This is the sliding rule of a pocket combination square, also used alone.

- 6 inches long, with 1/32 and 1/16 inch scales that survive rubbing in the head.
- It stands on edge in a slot 1.9 mm wide and 11 mm deep, whose floor is the datum and sets the right angle.
- A bolt behind it hooks into its back face. The hook's underside is 9.15 mm above the floor; the hook is 1.85 mm high, reaches 0.7 mm into the blade, and bears over 8 mm of length with 240 N.
- It must slide out either way and work turned end for end.
- Damp, sweat and dust; 100,000 a year.

The hook needs a groove whose lower wall is 9.15 mm above the edge. Turning the blade end for end swaps its edges, so the groove must lie on the centre line. With 2.4 mm of groove for the 1.85 mm hook, the width becomes 2 × 9.15 + 2.4 = 20.7 mm. The groove is open at both ends, so it is milled in one pass and nothing stops the blade sliding out.

The blade is 1.8 mm thick, 0.1 mm under the slot. The groove takes 0.9 mm, which leaves 0.2 mm beyond the hook. The hook presses with 240 / (8 × 0.7) ≈ 43 MPa, light for hardened 420 stainless, which also resists damp.

The scales are vees engraved 0.2 mm deep, since printed lines would rub off in the slot. They are cut before hardening; faces, edges and ends are ground after it. Line lengths run from 2.3 mm for 1/32 inch to 7 mm for whole inches. The back carries 1/16 and 1/8 inch.

The part in FreeCAD (millimetres):

```python
"""Blade. Its middle is the origin: the lower edge, which stands on the slot's floor, is z = -10.35, and the back faces +Y."""

from math import radians, tan
import FreeCAD as App
import Part
from FreeCAD import Vector

INCH = 25.4
BLADE_INCHES, BLADE_W = 6, 20.7
BLADE_T = 1.8
GROOVE_W, GROOVE_DEEP = 2.4, 0.9  # along the middle of the back
TICK_L = {1: 7.0, 2: 5.3, 4: 4.6, 8: 3.8, 16: 3.0, 32: 2.3}  # by the fraction of an inch
TICK_DEEP, TICK_ANGLE = 0.2, 60
FRONT_SCALES = (32, 16)  # ticks an inch, on the upper and the lower edge
BACK_SCALES = (16, 8)
BLADE_L = BLADE_INCHES * INCH


def tick_length(k, per_inch):
    return next(length for fraction, length in TICK_L.items() if k * fraction % per_inch == 0)


wide = 2 * TICK_DEEP * tan(radians(TICK_ANGLE / 2))
groove = Part.makeBox(
    BLADE_L, 2 * GROOVE_DEEP, GROOVE_W, Vector(-BLADE_L / 2, BLADE_T / 2 - GROOVE_DEEP, -GROOVE_W / 2)
)
blade = Part.makeBox(BLADE_L, BLADE_T, BLADE_W, Vector(-BLADE_L / 2, -BLADE_T / 2, -BLADE_W / 2)).cut(groove)

vees = {
    length: Part.makeWedge(
        -wide / 2, -BLADE_T / 2, -length, wide / 2 - length, 0,
        wide / 2, TICK_DEEP - BLADE_T / 2, length, length - wide / 2, 0,
    )
    for length in TICK_L.values()
}
ticks = [
    vees[tick_length(k, per_inch)]
    .translated(Vector(k * INCH / per_inch - BLADE_L / 2, 0, side * BLADE_W / 2))
    .rotated(Vector(0, 0, 0), Vector(0, 0, 1), turn)
    for turn, scales in ((0, FRONT_SCALES), (180, BACK_SCALES))
    for side, per_inch in zip((1, -1), scales)
    for k in range(1, BLADE_INCHES * per_inch)
]

result = blade.cut(ticks)
Part.show(result)
```
